A tiny brushed motor drives the gear train of a hobby servo through this pinion.
- Shaft: plain, 1.0 mm across, ending 2.1 mm from the motor's front face when its end float is taken up toward the bridge. A boss round it stands 0.6 mm off that face.
- A fixed bridge crosses the shaft 2.2 mm from the face.
- Mating wheel: acetal, 41 teeth, module 0.25, 20 degree involute, profile shift -0.78, 10.5 mm over the tips, axis 6.25 mm away. It lies 1.2 to 2.1 mm from the motor's face.
- The speed must fall by at least 4.5 in this mesh.
- 2.4 mN m at stall, in both directions; 13,000 rpm free.
- It must not slip on the shaft over the servo's life.
- 300,000 a year.

A step of 4.5 from 41 teeth allows nine teeth at most, and nine also fill the 6.25 mm centres at module 0.25. A profile shift of 0.4 thickens the roots of so small a pinion. The tips measure 2.94 mm and the roots 1.78.

Between root and bore only 0.4 mm is left. A plastic ring that thin would creep and lose its grip on a plain shaft, so the pinion is brass. Drawn pinion wire brings the teeth ready made: each piece is drilled, parted off and reamed, and no tooth is cut.

The bore is 0.985 mm, a press of 0.015 on the shaft, with a 0.1 mm chamfer to start it. At 1.0 mm long and flush with the shaft's end, the pinion covers the whole 0.9 mm wheel and stays 0.1 clear of the bridge.

CAD program (build123d, mm):

```python
"""Motor pinion. Z runs along the shaft, away from the motor; Z = 0 is the chamfered end, 1.1 mm from the motor's front face."""

from math import acos, cos, hypot, pi, radians, sin, sqrt, tan
from typing import NamedTuple
from build123d import *

class Teeth(NamedTuple):
    count: int
    module: float
    shift: float  # modules, with the backlash taken off
    tip_d: float
    root_d: float


def involute(angle):
    return tan(angle) - angle


def stage(module, counts, centres, pinion_shift, tip_ds, backlash):
    """A pinion and its wheel. The wheel's shift fills the centres but for the backlash, and each root clears the other's tips."""
    alpha = radians(PRESSURE_ANGLE)
    working = acos(module * sum(counts) / 2 * cos(alpha) / centres)
    shifts = (sum(counts) * (involute(working) - involute(alpha)) - backlash / module) / (2 * tan(alpha))
    return [Teeth(count, module, shift, tip_d, 2 * (centres - TIP_CLEARANCE) - other_d)
            for count, shift, tip_d, other_d in zip(counts, (pinion_shift, shifts - pinion_shift), tip_ds, tip_ds[::-1])]


PRESSURE_ANGLE = 20
TIP_CLEARANCE = 0.11
MOTOR_CENTRES = 6.25
MOTOR_PINION, FIRST_WHEEL = stage(0.25, (9, 41), MOTOR_CENTRES, 0.4, (2.94, 10.5), backlash=0.07)
PINION_L, PINION_BORE, PINION_CHAMFER = 1.0, 0.985, 0.1


def polar(radius, angle):
    return radius * cos(angle), radius * sin(angle)


def root_round_end(root_r, base_r, half_gap):
    """The radius at which a gap's round root runs into its flanks without a corner. They are radial inside the base circle."""
    centre_r = root_r / (1 - sin(half_gap))
    if centre_r * cos(half_gap) <= base_r:
        return centre_r * cos(half_gap)
    for _ in range(20):
        centre_r = root_r + base_r * (half_gap + involute(acos(base_r / centre_r)))
    return hypot(base_r, sqrt(centre_r ** 2 - base_r ** 2) - (centre_r - root_r))


def gear_outline(teeth, tooth_at=None, gap_at=None):
    """An involute spur gear with fully rounded roots, and a tooth, or else a gap, in the direction given."""
    count, module, shift, tip_d, root_d = teeth
    alpha = radians(PRESSURE_ANGLE)
    base_r = module * count / 2 * cos(alpha)
    tip_r, root_r = tip_d / 2, root_d / 2
    half_tooth = (pi / 2 + 2 * shift * tan(alpha)) / count + involute(alpha)
    round_r = root_round_end(root_r, base_r, pi / count - half_tooth)
    start_r = max(base_r, round_r)
    radii = [start_r + (tip_r - start_r) * (k / 4) ** 1.5 for k in range(5)]
    flank = [(r, half_tooth - involute(acos(base_r / r))) for r in radii]
    foot = [(round_r, flank[0][1])] if start_r - round_r > module / 20 else []
    step = 2 * pi / count
    first = radians(tooth_at) if gap_at is None else radians(gap_at) + step / 2
    rising = [polar(r, first - a) for r, a in foot + flank]
    falling = [polar(r, first + a) for r, a in foot + flank]
    foot_r, foot_angle = (foot + flank)[0]
    with BuildLine() as tooth:
        for side in (rising, falling):
            if foot:
                Line(side[0], side[1])
            Spline(side[len(foot):])
        ThreePointArc(rising[-1], polar(tip_r, first), falling[-1])
        ThreePointArc(falling[0], polar(root_r, first + step / 2), polar(foot_r, first + step - foot_angle))
    return Face(Wire([edge.rotate(Axis.Z, 360 * k / count) for k in range(count) for edge in tooth.edges()]))


with BuildPart() as pinion:
    extrude(gear_outline(MOTOR_PINION, tooth_at=0), PINION_L, dir=(0, 0, 1))
    with Locations(Plane.XY.rotated((180, 0, 0))):
        CounterSinkHole(PINION_BORE / 2, PINION_BORE / 2 + PINION_CHAMFER, PINION_L, 90)

result = pinion.part
```
